- The top jaw of a three-jaw lathe chuck; the setter bores it to fit the work.
- Seat: 1.5 mm x 60° serrations across a base 35 mm wide. The base's outer end lies 104.5 mm from the chuck axis when open and 100.8 mm when closed.
- A T-nut neck, 13.96 mm wide, stands 3.5 mm above the seat and locates the jaw sideways.
- Two M12 cap screws, 30 mm long, 25 mm apart, enter the T-nut; heads 18 mm across and 12 mm high. Their tips must end 14 mm below the seat.
- The outer screw is 24 mm from the base's outer end.
- Neighbouring jaws stand at 120° and must not touch when closed.
- Work from 20 mm diameter; 180 mm work sits in a shallow step.
- Grip 27 kN per jaw. Coolant.
- 9,000 a year, plus whatever customers cut themselves.

The setter has to cut this jaw with ordinary tools, so it stays soft: C45, milled from flat bar and oiled.

It is 95 mm long. Flush with the base's outer end, its nose lies 5.8 mm from the axis when closed, enough for 20 mm bar. Three square noses would collide there; bevelled to 16 mm wide, they pass with 2 mm between them.

Height is 37 mm. The screw sinks are 21 mm deep, which puts the tips 14 mm below the seat and leaves 9 mm above the heads for a shallow step. Inside the inner sink there are 36.5 mm of solid steel to bore away.

The slot is 14 mm wide and 5 mm deep, so the T-nut's neck ends 1.5 mm short of its floor. The teeth run straight across and are cut with a form cutter. They take the 27 kN; the screws only keep them seated.

The model, in CadQuery:

```python
"""Soft jaw. Its origin is on the tips of the teeth, at the outer end."""

from math import ceil, radians, tan
import cadquery as cq

LEAD_IN = 0.5
JAW_W = 35
SLOT_W = 14
TOOTH_PITCH, TOOTH_ANGLE, TOOTH_DEPTH = 1.5, 60, 1.05  # 8 inch jaw standard: 1.5 x 60 degrees
SOFT_L = 95
SOFT_H = 37
SOFT_SLOT_DEPTH = 5
SOFT_TEETH = ceil(SOFT_L / TOOTH_PITCH)
NOSE_W, NOSE_ANGLE = 16, 30
JAW_SCREW_PITCH = 25
JAW_SCREW_EDGE = 24
JAW_SCREWS = (-JAW_SCREW_EDGE, -JAW_SCREW_EDGE - JAW_SCREW_PITCH)
JAW_HOLE, JAW_SINK_D, JAW_SINK_DEPTH = 13, 19, 21


def serration(teeth):
    """V-grooves across a face at z = 0, from x = 0 toward -x."""
    half = TOOTH_DEPTH * tan(radians(TOOTH_ANGLE / 2))
    groove = (
        cq.Workplane("XZ")
        .polyline([(-half, 0), (0, TOOTH_DEPTH), (half, 0)])
        .close()
        .extrude(JAW_W / 2, both=True)
        .val()
    )
    return (
        cq.Workplane("XY")
        .pushPoints([(-k * TOOTH_PITCH, 0) for k in range(teeth)])
        .eachpoint(lambda loc: groove.moved(loc))
    )


def soft_jaw_plan():
    bevel = (JAW_W - NOSE_W) / 2 * tan(radians(NOSE_ANGLE))
    half = [(0, JAW_W / 2), (bevel - SOFT_L, JAW_W / 2), (-SOFT_L, NOSE_W / 2)]
    return half + [(x, -y) for x, y in reversed(half)]


jaw = (
    cq.Workplane("XY")
    .polyline(soft_jaw_plan())
    .close()
    .extrude(SOFT_H)
    .faces(">Z")
    .workplane(origin=(0, 0, SOFT_H))
    .pushPoints([(x, 0) for x in JAW_SCREWS])
    .cboreHole(JAW_HOLE, JAW_SINK_D, JAW_SINK_DEPTH)
    .faces(">Z")
    .edges()
    .chamfer(LEAD_IN)
)
slot = cq.Workplane("XY").box(SOFT_L, SLOT_W, SOFT_SLOT_DEPTH, centered=(True, True, False))
jaw = jaw.cut(slot.translate((-SOFT_L / 2, 0, 0)))
jaw = jaw.cut(serration(SOFT_TEETH).translate((-TOOTH_PITCH / 2, 0, 0)))

result = jaw
```
